The first reduction in a small servo is a wheel driven by the motor's pinion. It sits on a hardened steel pinion, which it must turn without slipping.

- Datum: lower end of the steel pinion, z up; mm.
- Steel pinion: 11 teeth, module 0.3, shift +0.4. Up to z 1.3 its teeth are turned down to 3.6 over the tips, with a cone to 3.0 at the end. Above that is a shoulder. It enters from above.
- Motor pinion: brass, 9 teeth, module 0.3, 20 degrees, shift +0.5, 3.54 across, z -0.3 to 1.5, on an axis 8.25 away.
- Motor torque: 12 mN m at stall, 16,200 rpm free.
- Room: a plastic pad ends at z -0.1, the brass bush in it, 6 across, at z 0; another gear starts at z 1.7. Fixed walls stand 7.35 from the axis.
- Centres may be 0.09 short and must not bind.
- 100,000 a year, at low cost.

At 8.25 mm centres and module 0.3 there are 55 teeth in all, so the wheel has 46. The load is only 12 mN m / 1.35 mm = 9 N. Free-cutting brass carries that, hobs quickly and needs no hardening.

The wheel is 14.1 mm across and 1.2 thick. It clears the walls by 0.3 mm, the pad by 0.2, the bush by 0.1 and the gear above by 0.4.

A plain press fit might slip, so the hole has 11 small teeth between the pinion's. At stall they pass 61 mN m, about 37 N at their radius, or some 16 MPa on their flanks. They are 0.02 mm tight over the pinion's tips and 0.02 free on its flanks, so the tips centre the wheel. A countersink to 3.7 mm on the upper face leads the cone in.

The outer teeth are 0.05 mm thinner than nominal. With 0.02 on the motor pinion, that just covers the 0.066 mm of backlash that short centres take.

CAD program (CadQuery, mm):

```python
"""First wheel. Its pinion is pressed in from above. Here z = 0 is the wheel's lower face, 0.1 above the pinion's lower end."""

import math
import cadquery as cq

PRESS_METAL = 0.02
PRESSURE_ANGLE, BACKLASH, ROOT_ROUND = 20, 0.02, 0.2
FAST_BACKLASH = 0.05  # the two fast wheels are cut thinner, so that they run free on moulded centres
DEDENDUM, DEEP_ROOT = 1.25, 1.35  # of the wheels; of the pinions, so that their wheels' tips don't bottom on short centres


class Gear:
    def __init__(self, module, teeth, shift, topping=0, backlash=BACKLASH, dedendum=DEDENDUM):  # shift, topping and dedendum in modules
        self.module, self.teeth, self.shift = module, teeth, shift
        self.topping, self.backlash, self.dedendum = topping, backlash, dedendum


WHEEL_1 = Gear(0.3, 46, -0.5, backlash=FAST_BACKLASH)
PINION_1 = Gear(0.3, 11, 0.4, 0.05, dedendum=DEEP_ROOT)
WHEEL_1_B = 1.2
SPIGOT_D, SPIGOT_PILOT, FLANK_PLAY = 3.6, 3.1, 0.02  # the first pinion's teeth, turned down to key into its wheel: tight on the tips, free on the flanks
SPIGOT_MOUTH = 3.7
BREAK = 0.1  # edge break on small turned parts


def polar(r, angle):
    return r * math.cos(angle), r * math.sin(angle)


def tip_radius(gear):
    return gear.module * (gear.teeth / 2 + 1 + gear.shift - gear.topping)


def root_radius(gear):
    return gear.module * (gear.teeth / 2 - gear.dedendum + gear.shift)


def flank(gear, top, play=0):
    """(radius, angle) along the involute flank on the +y side of the tooth along +x, from the root's rounding to radius top; play thickens the tooth."""
    alpha, pitch = math.radians(PRESSURE_ANGLE), gear.module * gear.teeth / 2
    base, foot = pitch * math.cos(alpha), root_radius(gear) + ROOT_ROUND * gear.module
    thickness = gear.module * (math.pi / 2 + 2 * gear.shift * math.tan(alpha)) - gear.backlash + play
    at_base = thickness / (2 * pitch) + math.tan(alpha) - alpha
    radii = [foot + (top - foot) * k / 5 for k in range(6)]
    rolls = [math.sqrt(max((r / base) ** 2 - 1, 0)) for r in radii]
    return [(r, at_base - t + math.atan(t)) for r, t in zip(radii, rolls)]


def tooth_gaps(gear, length, play=0):
    """All the spaces between the teeth, as solids from z = 0 up; a tooth lies along +x."""
    step = 2 * math.pi / gear.teeth
    side = flank(gear, tip_radius(gear) + gear.module / 20, play)
    near, far = [polar(r, a) for r, a in side], [polar(r, step - a) for r, a in side]
    gap = (
        cq.Workplane("XY")
        .moveTo(*near[0])
        .spline(near[1:], includeCurrent=True)
        .lineTo(*polar(tip_radius(gear) + gear.module, step / 2))
        .lineTo(*far[-1])
        .spline(far[-2::-1], includeCurrent=True)
        .threePointArc(polar(root_radius(gear), step / 2), near[0])
        .close()
        .extrude(length)
        .val()
    )
    return cq.Workplane("XY").polarArray(0, 0, 360, gear.teeth).eachpoint(lambda loc: gap.moved(loc))


toothed_hole = (
    cq.Workplane("XY")
    .circle((SPIGOT_D - PRESS_METAL) / 2)
    .extrude(WHEEL_1_B)
    .cut(tooth_gaps(PINION_1, WHEEL_1_B, FLANK_PLAY))
)

wheel = (
    cq.Workplane("XY")
    .circle(tip_radius(WHEEL_1))
    .extrude(WHEEL_1_B)
    .edges("%CIRCLE")
    .chamfer(BREAK)
    .faces(">Z")
    .workplane(origin=(0, 0, WHEEL_1_B))
    .cskHole(SPIGOT_PILOT, SPIGOT_MOUTH, 90)
    .cut(tooth_gaps(WHEEL_1, WHEEL_1_B))
    .cut(toothed_hole)
)

result = wheel
```
